Customers bolt their own servo onto this piece, which joins it to our gearbox 41 mm below the motor's face. The servo has a 95 mm pilot, four M8 screws on a 130 mm circle at 45° and gives 18 N m at peak; the gearbox's top is 120 mm in diameter with a 68 mm spigot 2.5 high, four M6 threads on a 102 mm circle at 0° and a 5 mm dowel at 202.5°. Inside turns a 50 mm clamp hub that ends 22 mm below the motor's face, and a hex key must reach its screw from the front, 16 mm left of the axis and 30.5 mm below that face. Yearly quantity is 300, for dry halls.

Two registers have to share one axis, or the motor shaft bends the hub. I bore the 95 H7 pilot, 8 mm deep, and the 68 mm register in one clamping, in a block milled from 120 mm square 6061-T6 bar. The square gives the M8 threads solid corners, cut back to 160 mm diameter; the threads are 18 mm deep.

The gearbox screws go in from the motor's side before the motor is fitted. Their counterbores, 12 mm wide and 23 deep, leave 18 mm of metal under the heads and nick the pilot's wall at four places. The dowel hole is reamed 0.1 mm oversize, because the spigot does the centring and the pin only fixes which way the adapter faces.

A 14 mm hole from the front, 16 mm off centre, breaks into the bore level with the clamp screw. Its mouth is countersunk to lead the key in. Left open, the hole would let a thin finger reach the hub, which turns about 37 mm behind its mouth. Each adapter therefore comes with a push-in plastic plug for a 14 mm hole. Its head is 17 to 20 mm wide, to cover the 16 mm countersink and stay above the gearbox joint, and its shank is at most 20 mm long, to end short of the bore. The customer pushes it in once the clamp screw is tight and before the motor runs.

The model, in build123d:

```python
"""Motor adapter. Its gearbox end lies at z = 102 and the motor's face at z = 143; the front is -y."""

import math
from build123d import *

PITCH = {3: 0.5, 4: 0.7, 5: 0.8, 6: 1, 8: 1.25}  # ISO metric coarse
TAP_DRILL = {3: 2.5, 4: 3.3, 5: 4.2, 6: 5, 8: 6.8}
CLEARANCE = {3: 3.4, 4: 4.5, 5: 5.5, 6: 6.6, 8: 9}
DRILL_POINT = 140
TAP_RUN_OUT = 3  # pitches of drilled hole under a blind thread
REAM_STOCK, REAM_RUN_OUT = 0.2, 1
LEAD_IN = 0.5
EASY = 0.1
DOWEL_D = 5
DOWEL_L = 16
ADAPTER_Z = 102
MOTOR_Z = 143
ADAPTER_SQUARE, ADAPTER_CORNER_D, ADAPTER_BEVEL, ADAPTER_BORE = 120, 160, 5, 68
MOTOR_PILOT = 95
MOTOR_PILOT_DEPTH = 8
MOTOR_CIRCLE = 130
MOTOR_THREAD_L = 18
BOLT_CIRCLE, ADAPTER_HEAD, ADAPTER_SEAT_Z = 102, 12, 120
CLAMP_X, CLAMP_Z, KEY_HOLE_D, KEY_HOLE_DEPTH = -16, 112.5, 14, 40
DOWEL_ANGLE = 22.5
UP = (Align.CENTER, Align.CENTER, Align.MIN)


def on_circle(diameter, count, start=0):
    return [(diameter / 2 * math.cos(a), diameter / 2 * math.sin(a)) for a in (math.radians(start + 360 * k / count) for k in range(count))]


MOTOR_POINTS = on_circle(MOTOR_CIRCLE, 4, 45)
ADAPTER_POINTS = on_circle(BOLT_CIRCLE, 4)
RING_DOWEL, INPUT_DOWEL, ADAPTER_DOWEL = on_circle(BOLT_CIRCLE, 4, DOWEL_ANGLE)[:3]  # only the last is used here: its pin lets the adapter fit one way only


def chamfered(corners):
    """A closed (diameter, z) outline; a third number at a corner chamfers it by that much."""
    points = []
    for k, (d, z, *size) in enumerate(corners):
        if not size:
            points.append((d, z))
            continue
        for other in (corners[k - 1], corners[(k + 1) % len(corners)]):
            share = size[0] / math.hypot((other[0] - d) / 2, other[1] - z)
            points.append((d + (other[0] - d) * share, z + (other[1] - z) * share))
    return points


def half_section(corners):
    """The sketch of a turned piece, to be revolved about z."""
    with BuildSketch(Plane.XZ) as section:
        with BuildLine():
            Polyline(*[(d / 2, z) for d, z in chamfered(corners)], close=True)
        make_face()
    return section.sketch


def point_length(d):
    return d / 2 / math.tan(math.radians(DRILL_POINT / 2))


def stepped_hole(d, depth, drill, drill_depth, lead=0):
    """A blind hole down from z = 0: d to its depth, then the drill's own size and point."""
    mouth = [(d + 2 * lead, 0), (d, -lead)] if lead else [(d, 0)]
    with BuildPart() as hole:
        revolve(half_section([(0, 0), *mouth, (d, -depth), (drill, -depth), (drill, -drill_depth), (0, -drill_depth - point_length(drill))]), Axis.Z)
    return hole.part


def tapped_hole(m, depth):
    return stepped_hole(m, depth, TAP_DRILL[m], depth + TAP_RUN_OUT * PITCH[m])


def dowel_hole(d, pin_depth, fit):
    return stepped_hole(d + fit, pin_depth + REAM_RUN_OUT, d - REAM_STOCK, pin_depth + 2 * REAM_RUN_OUT, LEAD_IN)


MOTOR_ADAPTER = [
    (ADAPTER_BORE, ADAPTER_Z, LEAD_IN), (ADAPTER_CORNER_D, ADAPTER_Z, ADAPTER_BEVEL), (ADAPTER_CORNER_D, MOTOR_Z, LEAD_IN), (MOTOR_PILOT, MOTOR_Z, LEAD_IN),
    (MOTOR_PILOT, MOTOR_Z - MOTOR_PILOT_DEPTH), (ADAPTER_BORE, MOTOR_Z - MOTOR_PILOT_DEPTH, LEAD_IN)]

with BuildPart() as adapter:
    revolve(half_section(MOTOR_ADAPTER), Axis.Z)
    Box(ADAPTER_SQUARE, ADAPTER_SQUARE, MOTOR_Z, align=UP, mode=Mode.INTERSECT)
    with Locations(*[(x, y, MOTOR_Z) for x, y in MOTOR_POINTS]):
        add(tapped_hole(8, MOTOR_THREAD_L), mode=Mode.SUBTRACT)
    with Locations(*[(x, y, MOTOR_Z) for x, y in ADAPTER_POINTS]):
        CounterBoreHole(CLEARANCE[6] / 2, ADAPTER_HEAD / 2, MOTOR_Z - ADAPTER_SEAT_Z)
    with Locations(Location((*ADAPTER_DOWEL, ADAPTER_Z), (180, 0, 0))):
        add(dowel_hole(DOWEL_D, DOWEL_L / 2, EASY), mode=Mode.SUBTRACT)
    with Locations(Location((CLAMP_X, -ADAPTER_SQUARE / 2, CLAMP_Z), (90, 0, 0))):  # a hex key reaches the clamp screw here; a push-in plug then closes the hole
        CounterSinkHole(KEY_HOLE_D / 2, KEY_HOLE_D / 2 + 2 * LEAD_IN, KEY_HOLE_DEPTH, 90)

result = adapter.part
```
